A patrol robot finds its way with a laser scanner on a round pedestal. This part is the pedestal's seat on the frame and fixes the scanner's heading.

Datum: the scanner's upright axis, at the level top faces of two steel frame tubes.

- Tubes: 30 mm wide, running fore and aft, centred 60 mm to each side.
- Pedestal: ring-shaped foot, 56 to 80 mm across. It has M5 threads 34 mm to the left and right, screwed from below, and two 4 mm dowels on a 68 mm circle, at 45° to the screws, one at the left rear and one at the right front.
- The scanner's lead and plug drop through the middle, inside the foot's ring.
- Another foot plate begins 48 mm behind the axis.
- A cross tube begins 37 mm ahead of the axis, its top level with the two tubes, whose front ends are welded to it.
- Heading must repeat within 0.05° when the pedestal is refitted.
- Load: 70 N downward, with shocks from kerbs.
- 120 a year.

Heading is the hard requirement; the load is small. A flat plate of mild steel, laser cut and welded across the two tubes, becomes part of the frame and can't shift.

It is 130 × 76 mm, so it lies 20 mm on each tube and stays 10 mm clear of the foot plate behind. In front it laps the cross tube by 1 mm, so the welds between the tubes are ground flush there before the plate is laid on. At 4 mm thick it is stiff over the 90 mm between the tubes and gives the dowels enough depth to bear on. A 48 mm hole in the middle passes the lead and stays inside the pedestal's ring, so the foot sits on metal all round, but for up to 2 mm of its rim at front and rear.

The screws have 5.5 mm holes and only clamp. The two dowel holes are reamed to 4.02 mm. A play of 0.02 over the 67 mm between them is 0.02° of heading each way. They are reamed from the frame's jig after welding, as holes cut earlier would move with the heat. They are plugged while the frame is painted, as paint would use up the play.

The dowel holes don't lie opposite each other. If they did, screws and dowels would both repeat after half a turn, and the pedestal would also go on with the scanner facing backward, 180° out. So the right front hole lies 15° further along the circle, toward the right-hand screw and 30° from it. A pedestal turned round misses the holes by 9 mm and can't seat. The pedestal's designer is asked to move its right front dowel by the same 15°, as the pedestal doesn't fit this plate until then.

The part in CadQuery (millimetres):

```python
"""Lidar plate. The robot faces -y, and z = 0 is the top of the tubes."""

import math
import cadquery as cq

TOP_X = 60
PEDESTAL_SCREW = 34
LIDAR_PLATE_T = 4
DOWEL_SLIP = 4.02

# left rear and right front; not opposite each other, so that the pedestal can't go on turned round
PEDESTAL_DOWELS = [
    (PEDESTAL_SCREW * math.cos(a), PEDESTAL_SCREW * math.sin(a))
    for a in (math.radians(45), math.radians(210))
]

plate = (
    cq.Workplane("XY")
    .box(2 * TOP_X + 10, 76, LIDAR_PLATE_T, centered=(True, True, False))
    .edges("|Z")
    .fillet(5)
    .faces(">Z")
    .workplane(origin=(0, 0, 0))
    .hole(2 * 24)
    .pushPoints([(PEDESTAL_SCREW, 0), (-PEDESTAL_SCREW, 0)])
    .hole(5.5)
    .pushPoints(PEDESTAL_DOWELS)
    .hole(DOWEL_SLIP)
)

result = plate
```
